A laser head's cover glass gets dirty and is changed by hand. This piece carries it into the head and seals it against the cutting gas. Datum: laser axis, at the slot's mid-height; x points out of the head; millimetres.

- Slot: opens at x = 30 and ends at x = −20; flats 32 wide, between sides rounded at 5.5 (43 over all). Its floor is at z = −7. Its roof is at +7.6, but at +7 beyond x = −15.
- Front face: M3 threads at y = ±26.
- Glass: 25 across, 4 thick, held by a threaded ring M27 × 1, 4 thick.
- Gas at 20 bar comes from below, through an 18 mm bore in the slot's floor.
- Seals: two O-rings 20 × 1.5, one under the glass and one on the slot's floor. The lower one mustn't be scraped when the glass is changed.
- Stray laser light inside; 40 a year.

A seal that drags over the bore's edge is soon cut, so the drawer goes in loose and is pressed down only at the end. Its body is 13.95 mm thick in a 14.6 mm slot. That leaves 0.65 mm, while the O-ring stands 0.35 mm out of its 1.15 mm channel.

Near the end of travel, two 30° ramps act together. The nose slips under the low roof, and a step 0.6 mm high before the head meets the high one. Only 0.05 mm of play remains, and the O-ring is squeezed by about a fifth. The gas lifts with up to 2 MPa × 475 mm² = 950 N, which these two lands carry, not the screws.

The lands are short for the lower O-ring's sake: its channel lies only 10.2 − 9 = 1.2 mm outside the gas bore. Lands 3 mm long would begin to squeeze the ring 3.5 mm before the end, and on the nose's side it would be dragged over the bore's edge and cut. So each land reaches only 0.6 mm under its roof. The ramps squeeze the ring by 0.35 − 0.05 = 0.3 mm, which takes 0.3 / tan 30° = 0.52 mm of travel. The squeeze thus begins 0.6 + 0.52 = 1.12 mm before the end, when the ring is past the edge. The nose's land carries the larger share of the lift, 950 × 29.7 / 45 = 627 N. On 0.6 × 31.9 = 19 mm² that is 33 MPa, which aluminium bears easily.

The head is 60 mm wide and 6 thick, and takes two M3 screws. The glass lies on its own seal under the ring, so gas pushes it against the ring.

Plain 2.5 mm radii between body and head would keep the head from seating. They would reach out to y = ±18.45 at full height, where the slot's rounded corners have closed in by 0.58 mm, so the head would stop about 0.9 mm off the front face. Instead, a 5 mm cutter mills notches 6 mm long and 3 mm deep into the body's sides, right against the head. Nothing then stands out beyond the slot's flats, and the head's back stays whole and shuts the slot's rounded sides against stray light.

It is milled from flat bar in three set-ups and anodised black against stray light.

The part in FreeCAD (millimetres):

```python
"""Drawer."""

import math
import FreeCAD as App
import Part
from FreeCAD import Vector

CLEAR = {3: 3.4, 4: 4.5, 5: 5.5, 6: 6.6, 8: 9, 10: 11, 12: 13.5, 16: 17.5, 20: 22}


def both(v):
    return (-v, v)


HEAD_R = 30
DRAWER_T = 14
DRAWER_W = 32
DRAWER_HEAD = 6
DRAWER_NOTCH = (6, 3)  # length and depth of the notches that let the head seat
DRAWER_SCREWS = both(26)
GLASS = (25, 4)
DRAWER_PLAY = 0.05
DRAWER_RISE = 0.6
DRAWER_NOSE = -19
DRAWER_CATCH = 4
DRAWER_LAND = 0.6  # so short that the lower O-ring is past the gas bore's edge before it is squeezed
DRAWER_RAMP = 30
GLASS_TOP = DRAWER_T / 2 - 4.4
GLASS_THREAD = 27
GLASS_WELL = 7.4
GAS_WAY = 18
O_GROOVE = (23, 1.15)
O_CHANNEL = (20.4, 24.6)


def hole(z, d, depth):
    """A round cutter from z downwards, about the z axis."""
    return Part.makeCylinder(d / 2, depth, Vector(0, 0, z - depth))


def o_channel(z):
    """A ring-shaped cutter for an O-ring, with its low side at z."""
    inner, outer = (Part.makeCylinder(d / 2, O_GROOVE[1], Vector(0, 0, z)) for d in O_CHANNEL)
    return outer.cut(inner)


DRAWER_TOP, DRAWER_FLOOR = (way * (DRAWER_T - DRAWER_PLAY) / 2 for way in (1, -1))


def ramp_length(rise):
    return rise / math.tan(math.radians(DRAWER_RAMP))


def drawer_blank(height):
    """The drawer's outline, raised from its floor."""
    w, (length, depth) = DRAWER_W - 0.1, DRAWER_NOTCH
    body = Part.makeBox(HEAD_R - DRAWER_NOSE, w, height, Vector(DRAWER_NOSE, -w / 2, DRAWER_FLOOR))
    head = Part.makeBox(DRAWER_HEAD, 2 * HEAD_R, height, Vector(HEAD_R, -HEAD_R, DRAWER_FLOOR))
    notches = [
        Part.makeBox(length, 2 * depth, height, Vector(HEAD_R - length, y - depth, DRAWER_FLOOR))
        for y in both(w / 2)
    ]
    blank = body.fuse(head).cut(notches).removeSplitter()
    corners = [
        e for e in blank.Edges
        if e.BoundBox.ZLength > height / 2
        and (e.CenterOfMass.x < 0 or abs(e.CenterOfMass.y) < w / 2 - 1)
    ]
    return blank.Solids[0].makeFillet(2.5, corners)  # the nose's corners, and the notches'


def drawer_ramps():
    """Foot (x, z) and rise of the ramps at the drawer's nose and before its head; each ends a land's length under its roof."""
    roofs = [(DRAWER_NOSE + DRAWER_CATCH, DRAWER_TOP - 0.8, 0.8), (HEAD_R, DRAWER_TOP, DRAWER_RISE)]
    return [(edge - DRAWER_LAND - ramp_length(rise), z, rise) for edge, z, rise in roofs]


high = DRAWER_TOP + DRAWER_RISE
slopes = [corner for x, z, rise in drawer_ramps() for corner in ((x, z), (x + ramp_length(rise), z + rise))]
drawer = drawer_blank(high - DRAWER_FLOOR)

profile = [(DRAWER_NOSE, slopes[0][1]), *slopes, (DRAWER_NOSE, high)]
points = [Vector(x, -HEAD_R, z) for x, z in profile]
relief = Part.Face(Part.makePolygon(points + points[:1])).extrude(Vector(0, 2 * HEAD_R, 0))
drawer = drawer.cut(relief)

drawer = drawer.cut(hole(DRAWER_TOP, GLASS_THREAD, GLASS_WELL))
drawer = drawer.cut(hole(DRAWER_TOP, GLASS[0] + 0.1, DRAWER_TOP - GLASS_TOP + GLASS[1]))
drawer = drawer.cut(hole(DRAWER_TOP, GAS_WAY, DRAWER_T))
for z in (GLASS_TOP - GLASS[1] - O_GROOVE[1], DRAWER_FLOOR):
    drawer = drawer.cut(o_channel(z))
for y in DRAWER_SCREWS:
    drawer = drawer.cut(Part.makeCylinder(CLEAR[3] / 2, DRAWER_HEAD, Vector(HEAD_R, y, 0), Vector(1, 0, 0)))

result = drawer.removeSplitter()
Part.show(result)
```
